Beside a washing line stands a post of stainless steel box tube, 2 mm thick, with a face 50 mm wide, of which the middle 42 mm is flat. We want a fixed place on it, 640 mm above the floor, where the open end of a wash-down hose of 34 mm bore can be pushed on and left hanging, mouth upward and off the floor. No water flows through it. A hand must fit between hose and post. The load is the hose's own weight and a careless tug. Only three are needed a year.

The hose's bore picks the stock: 25A pipe is 34 mm outside, so the hose fits straight on. Stainless steel 304 with a 2 mm wall stands the constant wet, and one bend and a ring of weld make the whole part.

The pipe leaves the post level and turns down at 115 mm. That leaves 98 mm between pipe and post, enough for the hose's wall and a hand. It then drops 250 mm, so its mouth is 390 mm above the floor, and the 190 mm straight part below the bend gives the hose a long seat. Plain pipe would not hold the hose there: pipe and bore are both 34 mm, so there is no squeeze, and the pipe points down, so the hose's own weight could draw it off. The pipe therefore has a ring of weld 20 mm above its mouth, dressed smooth to 36 mm across. The hose is pushed over it, and its bore, stretched by 2 mm, grips the ring.

The bend's radius is 60 mm, about 1.8 times the diameter. The upper end is cut square and welded to the post, whose 50 mm face leaves 8 mm on each side of the pipe, 4 mm of it flat, for the weld.

CAD program (CadQuery, mm):

```python
"""Hose elbow."""

import cadquery as cq

ELBOW_D, ELBOW_WALL, ELBOW_R = 34, 2, 60
ELBOW_RUN = [(0, 0, 0), (-115, 0, 0), (-115, 0, -250)]
RING_D, RING_R, RING_UP = 36, 1.4, 20  # a ring of weld, dressed round, so far above the mouth; it holds the hose

start, corner, mouth = ELBOW_RUN

path = (
    cq.Workplane("XZ", origin=start)
    .lineTo(corner[0] + ELBOW_R, 0)
    .tangentArcPoint((corner[0], -ELBOW_R), relative=False)
    .lineTo(mouth[0], mouth[2])
)
elbow = (
    cq.Workplane("YZ", origin=start)
    .circle(ELBOW_D / 2)
    .circle(ELBOW_D / 2 - ELBOW_WALL)
    .sweep(path)
)

ring = cq.Solid.makeTorus(
    RING_D / 2 - RING_R,
    RING_R,
    cq.Vector(mouth[0], mouth[1], mouth[2] + RING_UP),
    cq.Vector(0, 0, 1),
)

result = elbow.union(cq.Workplane(obj=ring))
```
